A walking robot needs a tread under each foot that grips painted concrete and steel covers and softens the step. It is glued under a flat metal plate, 250 mm long, whose straight sides widen from 84 mm at the toe to 112 mm, 75 mm behind it, and narrow to 88 mm at the heel; the corners between these lines are rounded by 32 mm in front, 120 mm at the sides and 28 mm behind. Four screw heads in 9.2 mm recesses sit on a 56 mm circle, centred 165 mm behind the toe, at 45 degrees to the walking direction. In the middle of this circle a 36 mm hole goes through the plate. The screws must stay reachable with the tread in place. Up to 6 mm of height is free. One foot carries at most 1.45 kN. Yearly need: 40.

Grip and some give call for rubber, and a flat tread needs no mould: it is laser-cut from 5 mm natural rubber sheet, which stays within the 6 mm allowed. At 40 a year a change of outline then costs only a new cutting file.

The outline follows the plate exactly, so no edge of metal meets the floor and no lip of rubber can peel. That gives about 24,000 mm² of contact, of which the plate backs about 23,000 mm² round its 36 mm hole. With the whole 1.45 kN on one flat foot the pressure is only 0.06 MPa, so a soft rubber is strong enough.

Four 10 mm holes lie over the 9.2 mm recesses. A hexagon key reaches the screws through them, and the foot can be taken apart without tearing off the tread.

The model, in CadQuery:

```python
"""Sole. The origin is the centre of the screws' circle, on the floor; the toe points to -y, and z runs up to the plate."""

import cadquery as cq


def both_sides(corners):
    """An outline's half at a > 0, completed by its mirror image."""
    return corners + [(-a, b) for a, b in reversed(corners)]


SOLE_T = 5
SENSOR_PCD = 56
FOOT = both_sides([(42, -165), (56, -90), (44, 85)])  # the soles' outline

sole = (
    cq.Workplane("XY")
    .polyline(FOOT)
    .close()
    .extrude(SOLE_T)
    .edges("|Z")
    .edges("<X or >X")
    .fillet(120)
    .edges("|Z and <Y")
    .fillet(32)
    .edges("|Z and >Y")
    .fillet(28)
)
sole = (
    sole.faces(">Z")
    .workplane(origin=(0, 0, SOLE_T))
    .polarArray(SENSOR_PCD / 2, 45, 360, 4)
    .hole(10)
)

result = sole
```
